Design the left half of a walking toy's gear case. Datum: crankshaft axis at the seam; x forward, z up, y left.

- Crankshaft 3 mm, its crank from y 11.1, the middle of its right bearing at y -9. Output gear radius 9.3, its clutch to y 8.7.
- Two gears of radius 8.3 on 1.5 mm fixed pins: at x -2.3, z 10.8, left face y 8.8; and x -10.3, z 16.8, left face y 14.
- Motor 20.1 round, 15.1 over upright flats, at x -20.8, z 16.8, front face y 10.2; its pinion, 6.2 across, reaches y 15.4, its shaft y 19.7.
- Shell pins of 3.04 at x -33.5, z 25; x -1, z 27.6; x 12.5, z -6.8.
- A link beside the crank, inner face y 15.9, needs a thrust face.
- Cell holder post at x -39.6, top z 13.1, 3.8 spigot, 2.3 screw. Beside it the link, which reaches y 17.4, lies in a saddle that is open at the top; the case must close it.
- Six 0.9 mm leads pass over the motor.
- 240 N may act on the crank at y 21.7.
- 300,000 a year.

Gear centres come first, so one ABS moulding holds the shaft, both pins and the motor. Each gear has its own round chamber with a 1.2 mm wall, of which only 0.4 is left beside the pin bore at x -2.3. Two end at y 9.1; the outer gear's and the motor pinion's go on to 14.3, where a hole lets the pinion through.

The shaft runs in a brass bush of 3.2 bore, 7 outside and 1.8 long. The right bearing is 19 mm away, so 240 N at the crank brings 240 x 30.7 / 19 = 390 N here, or 390 / 5.4 = 72 MPa. ABS yields at about 45 MPa, so a plain bore would be overloaded by 60% and crushed; brass bears it. Round the bush the lead-in leaves a seat 1.7 long, so the ABS carries 390 / 11.9 = 33 MPa, which is to be tested. The bush is pressed from the seam side into a bore of 6.96, in a boss of 9.5. The crank and the clutch, 0.2 and 0.4 from its ends, keep it from creeping out. The pins sit in blind bores of 1.54.

At the seam, three lugs for the shell's pins and two for screws stand on the chamber walls, each 2.2 thick. Each screw place has a 3.8 spigot that centres the right half.

Outside stands a ring 14 across, ending at y 15.7, as the link's thrust face. Half a bridge reaches the holder's post and closes the link's saddle, out to y 18.6, and half a clip takes the leads. All of it draws along y.

The model, in CadQuery:

```python
"""Left gear case. Y = 0 is the seam; the crankshaft's axis lies at X = 0, Z = 46, so Z here is the brief's z plus 46."""

import math
import cadquery as cq

RIB = 1.1
DRAFT = 0.6
PLAY = 0.2
SNUG = 0.1
SLOPE = math.tan(math.radians(DRAFT))
SHAFT = (0, 46)
FLOOR_Y = 19
LINK_Y = 15.9
THRUST_D = 14
MODULE = 0.5
SHIFT = 0.35
MOTOR_TEETH, WHEEL_TEETH, PINION_TEETH, OUTPUT_TEETH = 10, 32, 8, 36
BUSH_D, BUSH_PRESS = 7, 0.04  # the shaft's brass bush, 3.2 bore and 1.8 long: its outside, and its press fit on diameter
GEAR_PIN_D = 1.5
FIRST_Y = 14
SECOND_Y = 8.8
MOTOR_Y = 10.2
CASE_WALL, CASE_DRAFT, CASE_Y, FLANGE, CRANK_Y = 1.2, 0.8, 9.1, 2.2, 11.1
CASE_BOSS, SPIGOT, HUB_BOSS, POST_D, PINION_ROOM = 7, 3.8, 9.5, 3.9, 7.4
MOTOR_D = 20.1
MOTOR_FLATS = 15.1


def polar(start, length, angle):
    return (start[0] + length * math.cos(math.radians(angle)), start[1] + length * math.sin(math.radians(angle)))


MESH_ANGLES = (102, 143, 180)  # crankshaft to second gear, to first gear, to motor
SECOND = polar(SHAFT, MODULE * (OUTPUT_TEETH + PINION_TEETH) / 2, MESH_ANGLES[0])
FIRST = polar(SECOND, MODULE * (WHEEL_TEETH + PINION_TEETH) / 2, MESH_ANGLES[1])
MOTOR = polar(FIRST, MODULE * (WHEEL_TEETH + MOTOR_TEETH) / 2, MESH_ANGLES[2])
CASE_LUGS = [((-33.5, 71), (-26, 69)), ((-1, 73.6), (-5, 68)), ((12.5, 39.2), (6, 42.5))]  # place, and where its web runs to
CASE_SCREWS = [((-33.3, 54.4), (-26, 56.5)), ((9.5, 64), (4, 60))]
LUG_PIN = 3
BRIDGE_X, BRIDGE_Z, BRIDGE_W, BRIDGE_T = -39.6, 59.1, 6, 2  # the gearbox is screwed to the holder by this bridge: its middle, underside and section
CLIP_Z, CLIP_W, CLIP_H, LANE = 75.4, 6.8, 1.6, 1.05  # the leads' tunnel over the motor: its middle and section, and their pitch in it
SCREW_D = 2.3
PILOT = 1.8
CLEAR = 2.5
BOSS_D = 5


def group(shapes):
    return cq.Workplane("XY").newObject(shapes)


def peg(at, d, y0, y1, draft=DRAFT):
    """A round along Y at (x, z), d across at y0, that narrows toward y1 by the draft."""
    start, way, length = cq.Vector(at[0], y0, at[1]), cq.Vector(0, y1 - y0, 0), abs(y1 - y0)
    if not draft:
        return cq.Solid.makeCylinder(d / 2, length, start, way)
    return cq.Solid.makeCone(d / 2, d / 2 - length * math.tan(math.radians(draft)), length, start, way)


def rib(at, width, height, y0, y1, draft=DRAFT):
    """The same with a rectangle for its section."""
    less = 2 * abs(y1 - y0) * math.tan(math.radians(draft))
    return (
        cq.Workplane("XZ", origin=(at[0], y0, at[1]))
        .rect(width, height)
        .workplane(offset=y0 - y1)
        .rect(width - less, height - less)
        .loft(ruled=True)
        .val()
    )


def pin(at, d, y0, y1, lead=0.3):
    """A pin along Y with a lead-in at y1."""
    neck = y1 - math.copysign(lead, y1 - y0)
    return peg(at, d, y0, neck).fuse(peg(at, d - 2 * abs(neck - y0) * SLOPE, neck, y1, 40))


def socket(at, d, y0, y1, lead=0.3, draft=DRAFT):
    """The room of a hole along Y with a lead-in at its mouth y0."""
    return peg(at, d, y0, y1, draft).fuse(peg(at, d + 2 * lead, y0, y0 + math.copysign(1.5 * lead, y1 - y0), 45))


def lug(at, toward, d, y1, draft=DRAFT):
    """A round boss at its place, with a web toward that point."""
    length = math.dist(at, toward)
    angle = math.degrees(math.atan2(toward[1] - at[1], toward[0] - at[0]))
    end_d = d - 2 * abs(y1) * math.tan(math.radians(draft))
    return (
        cq.Workplane("XZ", origin=((at[0] + toward[0]) / 2, 0, (at[1] + toward[1]) / 2))
        .slot2D(length + d, d, angle)
        .workplane(offset=-y1)
        .slot2D(length + end_d, end_d, angle)
        .loft(ruled=True)
        .val()
    )


def tip_radius(teeth):
    return MODULE * (teeth / 2 + 1 - SHIFT)


def motor_pocket(more, y0, y1):
    """The section of the motor can, flats upright, larger by more at y1 and opening toward y0."""
    grow = 2 * (more + abs(y1 - y0) * math.tan(math.radians(CASE_DRAFT)))
    return peg(MOTOR, MOTOR_D + grow, y0, y1, CASE_DRAFT).intersect(rib(MOTOR, MOTOR_FLATS + grow, 2 * MOTOR_D, y0, y1, CASE_DRAFT))


def gear_room(at, teeth, more, y1):
    return peg(at, 2 * (tip_radius(teeth) + 0.4 + more + abs(y1) * math.tan(math.radians(CASE_DRAFT))), 0, y1, CASE_DRAFT)


def case_body(wall):
    """The chambers of the left gear case, grown by wall"""
    first = FIRST_Y + 0.3
    return group([
        gear_room(SHAFT, OUTPUT_TEETH, wall, CASE_Y + wall),
        gear_room(SECOND, WHEEL_TEETH, wall, CASE_Y + wall),
        gear_room(FIRST, WHEEL_TEETH, wall, first + wall),
        motor_pocket(PLAY / 2 + wall, 0, MOTOR_Y + wall),
        peg(MOTOR, PINION_ROOM + 2 * wall, 0, first + wall, CASE_DRAFT),
    ]).combine()


def case_fittings():
    """What both gear cases carry outside: half of the bridge with its web, half of the clip for the leads, and the link's thrust ring"""
    web = lug((BRIDGE_X + BRIDGE_W + 0.5, BRIDGE_Z - 1), (MOTOR[0] - MOTOR_FLATS / 2, BRIDGE_Z - 1), BOSS_D + 0.4, FLANGE)
    bridge = [rib((x, BRIDGE_Z + BRIDGE_T / 2), BRIDGE_W, BRIDGE_T, 0, y) for x, y in ((BRIDGE_X, FLOOR_Y - 0.4), (BRIDGE_X + BRIDGE_W - 1, 5))]
    clip = rib((MOTOR[0], CLIP_Z - 0.3), 4, CLIP_H + 2 * CASE_WALL + 0.6, 0, CLIP_W / 2 + CASE_WALL)
    rim, foot = LINK_Y - PLAY, CASE_Y + 0.5
    return [web, *bridge, clip, peg(SHAFT, THRUST_D, rim, foot, -DRAFT).cut(peg(SHAFT, THRUST_D - 2 * RIB, rim, foot))]


def case_notches():
    """Open at the seam: the hole for the bridge's screw and spigot, the tunnel for the leads, and the gap through which they are pressed in."""
    hole = [cq.Solid.makeCylinder(d / 2, height + 1, cq.Vector(BRIDGE_X, 0, BRIDGE_Z - 1)) for d, height in ((CLEAR, BRIDGE_T + 1), (SPIGOT + SNUG, 1))]
    return [*hole, rib((MOTOR[0], CLIP_Z), 5, CLIP_H, 0, CLIP_W / 2), rib((MOTOR[0], CLIP_Z + CLIP_H), 5, 2 * CLIP_H, 0, LANE / 2)]


def gear_pin_end(left_face):
    return left_face + (2.2 if left_face == FIRST_Y else 2.8)


top = FIRST_Y + 0.3 + CASE_WALL
part = case_body(CASE_WALL).union(group(case_fittings()))
part = part.union(group([lug(at, toward, BOSS_D + 0.6, FLANGE) for at, toward in CASE_LUGS + CASE_SCREWS]))
for at, toward in CASE_SCREWS:
    part = part.union(group([peg(at, 2 * SCREW_D, 1, CASE_BOSS), lug(at, toward, RIB, CASE_BOSS - 1), pin(at, SPIGOT, 0, -0.9, 0.2)]))
part = part.union(group([peg(SHAFT, HUB_BOSS, CASE_Y, CRANK_Y - PLAY), peg(SECOND, POST_D, CASE_Y, SECOND_Y + 3.8)]))
part = part.cut(case_body(0)).cut(group([peg(MOTOR, PINION_ROOM - 0.4, FIRST_Y, top), *case_notches()]))
part = part.union(group([peg(FIRST, POST_D, FIRST_Y + SNUG, FIRST_Y + 3.2)]))
part = part.cut(group([socket(SHAFT, BUSH_D - BUSH_PRESS, CASE_Y, CRANK_Y - PLAY, 0.1, draft=0)]))
for at, y, face in ((FIRST, FIRST_Y + SNUG, FIRST_Y), (SECOND, CASE_Y, SECOND_Y)):
    part = part.cut(group([socket(at, GEAR_PIN_D + 0.04, y, gear_pin_end(face), 0.15, draft=0)]))
for at, _ in CASE_LUGS:
    part = part.cut(group([socket(at, LUG_PIN + PLAY + 0.04, FLANGE, 0)]))
for at, _ in CASE_SCREWS:
    part = part.cut(group([socket(at, PILOT + 0.05, -0.9, CASE_BOSS, 0.15)]))

result = part
```
